Our drive modules are 443 mm long and hang between two hull plates of 5052 aluminium, nominally 444 apart. The hull is a weldment, so the real gap at each end falls anywhere from 0 to 1 mm. Something has to fill it before the screws are tightened, or they would bend the hull plates inward.

At each end the module shows a flat flange of 6061 aluminium, 130 across, with a boss 64 across in its middle. Four stainless M8 screws go through the hull plate into the flange, on a circle of 112, at 30 degrees above and below the horizontal on both sides. The module is already in place when the gap is measured, and the only way in is from below. The joint gets wet and muddy.

Four gaps on a robot make 160 pieces a year.

With the module in place, a closed ring could not pass its boss. So the shim is a horseshoe: a disc of 130, as large as the flange, with a slot 66 wide that is open at the top. It slides up from below and clears the boss by 1 mm a side.

The arms reach high enough to hold all four screws, so the flange is packed at every screw. The holes are 10 for M8, which leaves room for a module that sits slightly off in the hull. The arms' tips are rounded by 3 so that they do not catch on the way up.

It is laser cut from 5052-H32 sheet, the hull's own alloy, and the flange is aluminium too, so the shim adds no galvanic pair to the wet joint. The stainless screws do form one with the aluminium, but they are small beside it, so it corrodes slowly, and thread lock fills their threads. The nominal thickness is 0.5, half the total gap of 1 mm. The same outline is cut from other gauges up to 1 mm, and the fitter picks what the gap needs.

The part in FreeCAD (millimetres):

```python
"""Module shim."""

import FreeCAD as App
import Part
from FreeCAD import Vector
from math import cos, radians, sin, sqrt

TUBE_D = 130
SHIM_T = 0.5  # picked at assembly from 0 to 1, to suit the welded hull
MOUNT_PCD = 112
CAP_BOSS_D = 64
FAR = 1000


def ring(pcd, count, start=0, at=(0, 0)):
    """The points of a bolt circle."""
    turns = [radians(start + 360 * k / count) for k in range(count)]
    return [(at[0] + pcd / 2 * cos(a), at[1] + pcd / 2 * sin(a)) for a in turns]


MOUNT_SCREWS = [p for p in ring(MOUNT_PCD, 6, 30) if abs(p[0]) > 1]


def pierce(piece, points, d, depth=FAR):
    """Cuts round holes through the piece in hand, to both sides of the plane."""
    return piece.cut([Part.makeCylinder(d / 2, 2 * depth, Vector(x, y, -depth)) for x, y in points])


outer_r = TUBE_D / 2
slot_r = (CAP_BOSS_D + 2) / 2
tip_r = 3

# Centre of the rounding at the tip of each arm, and where it meets the rim
tip_x = slot_r + tip_r
tip_y = sqrt((outer_r - tip_r) ** 2 - tip_x ** 2)
rim_x = tip_x * outer_r / (outer_r - tip_r)
rim_y = tip_y * outer_r / (outer_r - tip_r)

profile = [
    Part.Arc(Vector(-rim_x, rim_y, 0), Vector(0, -outer_r, 0), Vector(rim_x, rim_y, 0)),
    Part.Arc(Vector(rim_x, rim_y, 0), Vector(tip_x, tip_y + tip_r, 0), Vector(slot_r, tip_y, 0)),
    Part.LineSegment(Vector(slot_r, tip_y, 0), Vector(slot_r, 0, 0)),
    Part.Arc(Vector(slot_r, 0, 0), Vector(0, -slot_r, 0), Vector(-slot_r, 0, 0)),
    Part.LineSegment(Vector(-slot_r, 0, 0), Vector(-slot_r, tip_y, 0)),
    Part.Arc(Vector(-slot_r, tip_y, 0), Vector(-tip_x, tip_y + tip_r, 0), Vector(-rim_x, rim_y, 0)),
]
part = Part.Face(Part.Wire([c.toShape() for c in profile])).extrude(Vector(0, 0, SHIM_T))
part = pierce(part, MOUNT_SCREWS, 10)

result = part
Part.show(result)
```
